The power unit of a welding machine stands on a sheet metal tray, carried at the end of the machine on two long beams. This cross member supports the tray's outer edge.

- It fits between the long beams, whose inner faces are 2,072.8 mm apart. They are 101.6 mm high, with corners of 12.7 mm radius, and the tray lies flush on them and on this part.
- It carries half of the power unit with its oil, about 4 kN, spread along its length. The tray should not sag by more than 2 mm.
- An oil drain pipe, 21.3 mm in diameter, must cross it at right angles and be held by it. The pipe's axis lies 61.2 mm below the tray and 836.4 mm from one end.
- Oil drips and wash water reach it.
- Two a year.

I use square tube of S235, 101.6 mm with a 6.35 mm wall. It matches the height of the long beams, so its top lies flush under the tray, and square saw cuts meet their inner faces for welding. Above and below, the beams' rounded corners leave a groove, 1.7 mm wide at the inside of the tube's wall and 12.7 mm at its outside. It is filled with weld, and ground flush for the tray. The welds close both ends against oil and water, and paint protects the outside.

With 4 kN spread over 2,072.8 mm, the bending moment is 4,000 × 2,072.8 / 8 = 1.04 kN m. That gives about 15 MPa and a sag of about 0.65 mm.

The drain pipe passes through a 22 mm hole in both side walls and is welded there. The hole lies only 10.4 mm below the tube's middle, where bending stress is small, so it costs little strength. Steel pipe of this size may measure up to 21.8 mm, 0.3 mm too much for a 21.5 mm hole; at 22 mm the thickest still has 0.2 mm to spare, and the weld closes the gap.

CAD program (build123d, mm):

```python
"""Outer bearer. It runs along z from the end that the drain pipe is measured from, with y up; the origin is in the middle of its section, 50.8 mm below the tray."""

from build123d import *

STANDING = (Align.CENTER, Align.CENTER, Align.MIN)
CAGE_Y = 1130
BEARER = 101.6
BEARER_WALL = 6.35
BEARER_Z = 63
BEARER_Y, TRAY_Z = CAGE_Y + 8 - BEARER / 2, BEARER_Z + 2 * BEARER
DRAIN_Y = 200
DRAIN_Z = 205


def cross_rod(d, start, way, length, mode=Mode.ADD):
    with Locations(Plane(start, z_dir=way)):
        Cylinder(d / 2, length, align=STANDING, mode=mode)


def box_tube(w, h, wall, length):
    with BuildPart() as p:
        with BuildSketch():
            RectangleRounded(w, h, 2 * wall)
            RectangleRounded(w - 2 * wall, h - 2 * wall, wall, mode=Mode.SUBTRACT)
        extrude(amount=length)
    return p.part


CROSS_BEARER_L = 2 * BEARER_Y - BEARER
DRAIN_BORE_AT = (-BEARER / 2, DRAIN_Z - (TRAY_Z - BEARER / 2), CROSS_BEARER_L / 2 - DRAIN_Y)

with BuildPart() as p:
    add(box_tube(BEARER, BEARER, BEARER_WALL, CROSS_BEARER_L))
    cross_rod(22, DRAIN_BORE_AT, (1, 0, 0), BEARER, Mode.SUBTRACT)  # the pipe may measure up to 21.8

result = p.part
```
